Two equal levers on a crank's hub form the fork in which a guide bar pushes, inside the arm of a patient lifter. Measured from the axis of the 22 mm hub, the bar's 10 mm pin lies 30 mm ahead and 35 mm up. The fork is 11 mm wide inside. At worst the bar pulls the pin away from the hub with 3.6 kN, at 27° to the line between the axes, and thrusts one lever sideways with 290 N. The pin must not turn in the fork: a 3 mm dowel under its head stands 2 mm out of its side, with its axis 2 mm from the head's face. The pin has to slip in by hand. Yearly need: 2,000.

Each lever takes half the pull, 1.8 kN, and one of them also takes the side thrust. A flat laser-cut plate of S355, welded to the hub, does this.

The thickness, 4 mm, follows from two things. The dowel reaches 3.5 mm below the pin's head and so lies wholly within the plate. And the thrust, 290 N at 35 mm from the hub's surface, bends a section of about 31 × 4 mm to some 120 MPa. The slanting pull adds about 60 there, and the sum stays well under the yield of 355.

The outline wraps a 17 mm radius at the hub and 10 mm at the eye. That leaves 5 mm on each side of the pin, where the pull gives 1,800 / 40 = 45 MPa. The dowel's notch points toward the hub, where there is most metal. The hub's hole is 22.3 mm, to slip over before welding, and the pin's hole has a 0.5 mm lead-in. Laser cutting and welding alone don't bring the two levers' pin holes true and in line enough for a pin that slips in by hand. So these holes are cut 0.3 mm small, and reamed to 10 mm in one pass once both levers are welded to the hub; the program shows the finished size.

CAD program (build123d, mm):

```python
"""Guide lever."""

import math
from build123d import *

UP = (Align.CENTER, Align.CENTER, Align.MIN)
PLATE, THIN_PLATE = 5, 4
TILT_AT = (380, 677)
CRANK_AT = (225, 613)
FOOT_EYE_AT, ROD_EYE_AT = (250, 96), (156, 551)
LINK_REAR_AT, LINK_FRONT_AT = (209, 647), (373, 626)
GUIDE_TOP_AT, GUIDE_FOOT_Z = (255, 648), 238
EYE_PIN_D = 10
KEY_D = 3
KEY_PROUD = 2
HUB_D = 22
LEAD_IN = 0.5
SLIP = 0.3  # a cut hole over the tube that is welded into it
WEB_Y = 150
GUIDE_FOOT_AT = (WEB_Y + PLATE / 2, GUIDE_FOOT_Z)
CRANK_HUB_R = 17


def sin(degrees):
    return math.sin(math.radians(degrees))


def cos(degrees):
    return math.cos(math.radians(degrees))


def step(point, length, degrees):
    return (point[0] + length * cos(degrees), point[1] + length * sin(degrees))


def heading(start, end):
    return math.degrees(math.atan2(end[1] - start[1], end[0] - start[0]))


def seen_from(origin, point, turn=0):
    """The point in a frame that stands at origin and is turned by turn."""
    return step((0, 0), math.dist(origin, point), heading(origin, point) - turn)


def belt(discs):
    """The face that a belt encloses, anticlockwise round discs (x, y, radius); a negative radius lies outside it."""
    ways = [heading(a, b) - 90 - math.degrees(math.asin((b[2] - a[2]) / math.dist(a[:2], b[:2]))) for a, b in zip(discs, [*discs[1:], discs[0]])]
    edges = []
    for disc, after, way_in, way_out in zip(discs, [*discs[1:], discs[0]], [ways[-1], *ways], ways):
        wrap = (way_out - way_in) % 360 if disc[2] > 0 else -((way_in - way_out) % 360)
        if disc[2]:
            edges.append(Edge.make_three_point_arc(*[step(disc, disc[2], way_in + wrap * k / 2) for k in range(3)]))
        edges.append(Edge.make_line(step(disc, disc[2], way_out), step(after, after[2], way_out)))
    return Face(Wire(edges))


def keyed_hole(d, under=0):
    """A pin's hole with the notch for its dowel; under is what is left for the reamer."""
    with BuildSketch() as hole:
        Circle((d - under) / 2)
        Rectangle(d / 2 + KEY_PROUD + 0.5, KEY_D + 0.2, align=(Align.MIN, Align.CENTER))
    return hole.sketch


CRANK_EYES = (ROD_EYE_AT, LINK_REAR_AT)  # their pins go in from the right, away from the guide bar
KEY_WAYS = {  # each notch points into its plate's body, except at FOOT_EYE_AT
    FOOT_EYE_AT: 90, GUIDE_FOOT_AT: -90, CRANK_AT: heading(CRANK_AT, TILT_AT), TILT_AT: heading(TILT_AT, CRANK_AT), LINK_FRONT_AT: heading(LINK_FRONT_AT, TILT_AT),
    **{at: heading(at, CRANK_AT) for at in (*CRANK_EYES, GUIDE_TOP_AT)}}


def pin_seats(pins, d, origin, turn=0):
    """The holes of those pins, in a plate's frame."""
    return [Pos(seen_from(origin, at, turn)) * Rot(0, 0, KEY_WAYS[at] - turn) * keyed_hole(d) for at in pins]


def guide_lever_flat():
    eye = seen_from(CRANK_AT, GUIDE_TOP_AT)
    with BuildSketch() as flat:
        add(belt([(0, 0, CRANK_HUB_R), (*eye, EYE_PIN_D)]))
        Circle((HUB_D + SLIP) / 2, mode=Mode.SUBTRACT)
        add(pin_seats([GUIDE_TOP_AT], EYE_PIN_D, CRANK_AT), mode=Mode.SUBTRACT)
    return flat.sketch


flat = guide_lever_flat()
thickness = THIN_PLATE
d = EYE_PIN_D

rims = [rim for wire in flat.face().inner_wires() for rim in wire.edges().filter_by(GeomType.CIRCLE)]
with BuildPart() as cut:
    extrude(flat, amount=thickness, dir=(0, 0, 1))
    with Locations([rim.arc_center for rim in rims if math.isclose(rim.radius, d / 2)]):
        Cone(d / 2 + LEAD_IN, d / 2 - LEAD_IN, 2 * LEAD_IN, align=UP, mode=Mode.SUBTRACT)

result = cut.part
```
